The lid of our instrument pod is a thin formed dome, and two of its screws need something solid to pull on. One piece should serve both. 40 a year.

Zero is the middle of the seam; your station lies 140 mm behind the pod's centre. There the dome's inside is an arch about 99 mm high, and about 185 mm to each side at 23 mm height. A flat rim flange lies along the seam with its top at 4.35 mm. It has 17 mm holes at 183 mm to each side.

Below each hole the lower half has an upright socket of 12.4 mm bore, with its seat 9.5 mm below the seam. An M5 screw comes up through that seat. Your part must centre the lid in the sockets and stop it there, so the gasket is squeezed the right amount. Expect about 100 N a screw, plus tightening. Cables and instruments need the middle free.

Two separate blocks would each peel at a small patch of thin dome. I join them into one arch that follows the dome from side to side, so each screw's pull spreads along a long bond line.

It is printed in PA12 powder, standing on one leg. The outer face copies the dome with a 0.15 mm bond gap, which no sawn or milled bar would do cheaply at 40 a year. Only below about 15 mm height, where the dome flares out to its rim, do the legs end in upright flat faces. There the gap widens to about 11 mm at the feet, and no bond is counted on.

The arch is 16 mm wide along the pod and about 13 mm deep at the crown. The opening beneath rises to 86 mm and leaves 171 mm to each side for cables and instruments. Its feet stand on the rim flange beside the holes and are bonded there too, though over a small area.

At each end a 12 mm post passes through the flange and runs down to 9.5 mm below the seam. It has 0.2 mm of play a side in its socket and a chamfered tip to find it. Its end face is the stop that sets the gasket. A hole 6 mm wide and 10 mm deep takes a melted-in M5 insert.

CAD program (CadQuery, mm):

```python
"""Rear frame."""

import math
import cadquery as cq

BOND = 0.15  # bond line round sintered pieces
POD_A = 398
POD_B = 205
LID_RISE = 107.5
BELLY_RISE = 100.5
CROWN, CROWN_BLEND = 0.26, 0.42  # the flat crown and the end of its blend, as parts of the half axes
FLARE_A, FLARE_B, FLARE_H = 6, 17, 22
SHEET_T, SHELL_T = 3, 2.6  # the sheet, and what forming leaves of it
GASKET_SET = 2.7
SEAM = GASKET_SET / 2
LID_SCREW_X = (-238, 140)
LID_SCREW_DROP = 28
FRAME_T = 16
FRAME_FOOT = SEAM + SHEET_T + BOND  # frames and wells end on the rim flanges
WELL_SEAT = -9.5
LID_POST_D = 12


def crown_height(rise):
    """Outer height of a pod shell over its lip's underside: the ellipsoid, eased into a flat crown."""
    root = math.sqrt(1 - CROWN_BLEND ** 2)
    return rise * (root + CROWN_BLEND / root * (CROWN_BLEND - CROWN) / 2)


def shell_row(rise, t):
    """Half length, half width and height of a shell's outside at the latitude t."""
    size, z, root = math.cos(t), rise * math.sin(t), math.sqrt(1 - CROWN_BLEND ** 2)
    if size < CROWN_BLEND:
        z = crown_height(rise) - (crown_height(rise) - rise * root) * ((size - CROWN) / (CROWN_BLEND - CROWN)) ** 2
    flare = max(1 - z / FLARE_H, 0) ** 2
    return POD_A * size + FLARE_A * flare, POD_B * size + FLARE_B * flare, z


def pod_body(rise, inset=0):
    """A pod shell's dome as a solid, inset from its outside; it runs a little below the lip."""
    rings = []
    for t in [math.radians(d) for d in (-1.5, 1.5, 4.5, 8, 12, 17, 23, 30, 37, 44, 51, 58, 63, 67, 71)] + [math.acos(CROWN)]:
        (a, b, z), (a1, b1, z1), (a0, b0, z0) = shell_row(rise, t), shell_row(rise, t + 1e-4), shell_row(rise, t - 1e-4)
        along, across = math.atan2(z1 - z0, a0 - a1), math.atan2(z1 - z0, b0 - b1)
        drop = math.cos(across)
        shorter = (1 - drop * math.cos(along)) / math.sin(along) if along > 1e-3 else 0
        rings.append(cq.Wire.makeEllipse(
            a - inset * shorter, b - inset * math.sin(across),
            cq.Vector(0, 0, z - inset * drop), cq.Vector(0, 0, 1), cq.Vector(1, 0, 0),
        ))
    return cq.Workplane(obj=cq.Solid.makeLoft(rings))


def lid(inset=0):
    """The upper dome in the pod's frame."""
    return pod_body(LID_RISE, inset).translate((0, 0, SEAM))


def lid_screw(x, side):
    """The point of a lid screw's axis at the seam's height."""
    y = side * POD_B * math.sqrt(1 - (x / POD_A) ** 2 - (LID_SCREW_DROP / BELLY_RISE) ** 2)
    return (x, y, 0)


def lid_post():
    """Reaches from the lid into a well, with the hole for an insert. Posts are bonded with the lid shut, so the wells place them."""
    return (
        cq.Workplane("XY", origin=(0, 0, WELL_SEAT))
        .circle(LID_POST_D / 2)
        .extrude(LID_RISE)
        .edges("<Z")
        .chamfer(0.8)
        .faces("<Z")
        .workplane()
        .hole(6, 10)
    )


def under_lid():
    """The room for what is bonded into the lid, and for its posts below the seam."""
    below = cq.Workplane("XY").ellipse(POD_A - SHELL_T, POD_B - SHELL_T).extrude(2 * WELL_SEAT)
    return lid(SHELL_T + BOND).union(below)


x = LID_SCREW_X[1]

size, post = math.sqrt(1 - (x / POD_A) ** 2), lid_post()
opening = (
    cq.Workplane("YZ", origin=(x, 0, 0))
    .ellipse(POD_B * size - 21, LID_RISE * size - 15)
    .extrude(FRAME_T, both=True)
)
result = (
    cq.Workplane("XY", origin=(x, 0, FRAME_FOOT))
    .box(FRAME_T, 2 * (POD_B * size - 3), LID_RISE, centered=(True, True, False))
    .cut(opening)
    .union(post.translate(lid_screw(x, -1)))
    .union(post.translate(lid_screw(x, 1)))
    .intersect(under_lid())
)
```
